Job: hold the top section of an attic ladder down on the hatch that carries it. Four a ladder, 4,000 a year.

The wooden stile stands on a cross batten, at right angles to it. Datum: the corner where the stile's outer face meets the batten's top.

- The stile has an M8 bolt 32 above the batten.
- The batten and hatch have an M6 bolt 28 out from the stile's face, with an 18 mm washer and a nut on top.
- At the lower end of the section, a 3 mm steel plate already covers the stile's face. There the M6 bolt is only 25 from the surface that we fasten to. One part should suit both places.

In normal use the feet stand on the floor and little load comes here. If they hang just clear, a 1,560 N climber pulls 1,414 N along the slope, or about 350 N for each of the four.

Two faces at right angles with a bolt in each call for a plain angle. It is laser cut from 3 mm S355, 25 wide, folded once and zinc plated. At 350 N the M8 bolt presses on its hole with 350 / (8 x 3) = 15 MPa.

One leg is 44.5 high, with an 8.4 hole 32 above the batten. The other reaches 46 out. Its hole is a slot 6.6 wide, whose centres run from 23.5 to 29.5. That takes in both bolt distances, 25 and 28, and leaves a little for the wood's own tolerance, so one bracket serves all four places.

The fold has a 6 mm inside radius, because 3 mm S355 may crack in a tighter one. It ends 9 from the outer corner, so the 18 mm washer still lies flat with the bolt at 25. The free corners are rounded by 6 for the hands that fold the ladder.

CAD program (CadQuery, mm):

```python
"""Stile bracket. The origin is the brief's corner, or 3 further out where the bracket stands on the plate; x runs up from the batten, across the stile, z out along the batten."""

import cadquery as cq

SHEET = 3
BEND_R = 2 * SHEET                                   # inside the fold: S355 may crack in a tighter one
HOLE_M6 = 6.6
HOLE_M8 = 8.4
STILE_D = 84
PLATE_HOLES = ((20, 52), (46, 26), (79, 52))         # M8 bolts of the 3 mm hinge plate at the lower end, along and across the stile from its pivot, at the edge away from the batten; the bracket shares the first
BRACKET_W, BRACKET_FOOT, BRACKET_SLOT, CORNER_R = 25, 46, 26.5, 6
BRACKET_Z = STILE_D - PLATE_HOLES[0][1]

height = BRACKET_Z
length = height + BRACKET_W / 2
bend = BEND_R + SHEET                                # outside of the fold

part = (
    cq.Workplane("XZ")
    .moveTo(length, 0)
    .lineTo(bend, 0)
    .tangentArcPoint((0, bend), relative=False)
    .lineTo(0, BRACKET_FOOT)
    .lineTo(SHEET, BRACKET_FOOT)
    .lineTo(SHEET, bend)
    .tangentArcPoint((bend, SHEET), relative=False)
    .lineTo(length, SHEET)
    .close()
    .extrude(BRACKET_W / 2, both=True)
    .edges("(|Z and >X) or (|X and >Z)")
    .fillet(CORNER_R)
)

hole = cq.Workplane("XY").center(height, 0).circle(HOLE_M8 / 2).extrude(SHEET)
slot = (
    cq.Workplane("YZ")
    .center(0, BRACKET_SLOT)
    .slot2D(2 * SHEET + HOLE_M6, HOLE_M6, 90)        # it may stand on a hinge plate
    .extrude(SHEET)
)

result = part.cut(hole).cut(slot)
```
